A spring-loaded latch is wanted for the front of a test socket's lid. It must catch by itself when the lid is pushed down, hold 20 N, and let go under a finger pressing down behind its shaft with at most 10 N.

From the axis of its 2 mm shaft, in mm: the lid's ears stand 12.5 out on each side. The lid's front face is 2.5 behind, and the floor of its notch 0.5 below, free back to 11.5 behind. A coil spring, 4 across, stands 6.5 behind with its foot 3.3 below; squeezed to 4.5 long it pushes up with about 1.4 N. On the base, the catch faces down 8.2 below the axis. Its edge is 0.45 in front, with a recess 1.2 deep behind that edge and 25.4 wide. The board lies 13 below.

It works 20,000 times at up to 105 °C, and we make 3,000 a year.

The hook's bearing face lies straight below the shaft, so the 20 N pull barely tries to turn the latch. The finger then works mainly against friction and the spring, with a tab 9.5 mm long against a hook 8.2 mm down.

One bent section does the job: a 1.6 mm top plate and a leg 1.7 to 2 mm thick, injection moulded in PEI. The hook laps the catch by 0.85 mm. Pressing the tab to the notch's floor turns it 10° and clears the hook by 0.6 mm. A ramp at 35° to the vertical starts in front of the base's edge, so closing pushes the hook aside.

Cheeks 3 mm thick at both ends carry the shaft in a 2.1 mm bore; their heels meet the lid's front face and set the rest position. A 2.8 mm spigot under the tab centres the spring. The hook is parted by a 5 mm gap. The mould's gate sits in a 0.2 mm dimple on top, so its mark does not stand proud under the finger.

CAD program (CadQuery, mm):

```python
"""Latch. The shaft's axis runs along x at y = -23, z = 13; y points to the rear, and z = 0 is the top of the board."""

from math import radians, tan
import cadquery as cq

BORE_D = 2.1
PLAY = 0.2
LATCH_PIVOT = (-23, 13)
DRAFT, CORNER_R = 1, 0.4
BASE_FRONT = -23.5
CATCH_Z = 4.8
CATCH_DEPTH = 1.3
LID_FRONT = -20.5
LATCH_W, LATCH_FRONT, LATCH_TOP = 24.3, -27.6, 15.8
TAB_END, TAB_Z, TAB_CREASE, TAB_STEP = -13.5, 14.2, -14.7, 0.3
LEG_FRONT, LEG_KNEE, LEG_T, LEG_END = -25.6, 12.2, 1.6, 2.4
DIMPLE_AT, DIMPLE_D, DIMPLE_DEPTH, GATE_D = (6, -22), 3.5, 0.2, 1
HOOK_LAP, HOOK_LAND, HOOK_RAMP, HOOK_GAP = 0.9, 0.3, 35, 5
CHEEK_T, CHEEK_Z = 3, 9.5
SPRING_Y = -16.5
SPRING_D = 4
SPIGOT_D, SPIGOT_H = 2.8, 1.2
LEAN = tan(radians(DRAFT))

back, tip = BASE_FRONT - PLAY, BASE_FRONT + HOOK_LAP
crook = (back + (TAB_Z - CATCH_Z) * LEAN, TAB_Z - (TAB_END - back) * LEAN)
ramp_end = tip - (CATCH_Z - HOOK_LAND - LEG_END) * tan(radians(HOOK_RAMP))

latch = (
    cq.Workplane("YZ")
    .polyline([
        (LATCH_FRONT, LATCH_TOP), (LATCH_FRONT, TAB_Z), (LEG_FRONT, LEG_KNEE), (back - LEG_T, LEG_END),
        (ramp_end, LEG_END), (tip, CATCH_Z - HOOK_LAND), (tip, CATCH_Z), (back, CATCH_Z), crook,
        (TAB_END, TAB_Z), (TAB_END, LATCH_TOP - TAB_STEP), (TAB_CREASE, LATCH_TOP - TAB_STEP), (TAB_CREASE, LATCH_TOP),
    ])
    .close()
    .extrude(LATCH_W / 2, both=True)
    .edges("|X")
    .filter(lambda e: e.Center().y < back - 1 and abs(e.Center().z - TAB_Z) > 1)
    .fillet(CORNER_R)
)

# parts the hook in two
gap = cq.Workplane("XY", origin=(0, back + CATCH_DEPTH / 2, LEG_END)).box(
    HOOK_GAP, CATCH_DEPTH, CATCH_Z - LEG_END, centered=(True, True, False)
)
latch = latch.cut(gap)

# Cheeks carry the shaft; their heels stop the latch on the lid's front
cheeks = (
    cq.Workplane("XY", origin=(0, (back + LID_FRONT) / 2, CHEEK_Z))
    .rarray(LATCH_W - CHEEK_T, 1, 2, 1)
    .rect(CHEEK_T, LID_FRONT - back)
    .extrude(TAB_Z - CHEEK_Z)
)
latch = latch.union(cheeks)

# draft on the sides
foot_x = LATCH_W / 2 - TAB_Z * LEAN
top_x = LATCH_W / 2 - (LATCH_TOP - TAB_Z) * LEAN
drafted = (
    cq.Workplane("XZ")
    .polyline([
        (-foot_x, 0), (foot_x, 0), (LATCH_W / 2, TAB_Z),
        (top_x, LATCH_TOP), (-top_x, LATCH_TOP), (-LATCH_W / 2, TAB_Z),
    ])
    .close()
    .extrude(1 - LATCH_FRONT, both=True)
)
latch = latch.intersect(drafted)

bore = cq.Workplane("YZ").center(*LATCH_PIVOT).circle(BORE_D / 2).extrude(LATCH_W / 2, both=True)
latch = latch.cut(bore)

# seat and spigot for the spring
spring = cq.Workplane("XY", origin=(0, SPRING_Y, TAB_Z - SPIGOT_H))
latch = latch.cut(spring.circle(SPRING_D / 2 + PLAY).extrude(SPIGOT_H))
latch = latch.union(spring.circle(SPIGOT_D / 2).extrude(SPIGOT_H))

# the gate's pip in its dimple
dimple = (
    cq.Workplane("XY", origin=(*DIMPLE_AT, LATCH_TOP))
    .circle(DIMPLE_D / 2)
    .circle(GATE_D / 2)
    .extrude(-DIMPLE_DEPTH)
)
result = latch.cut(dimple)
```
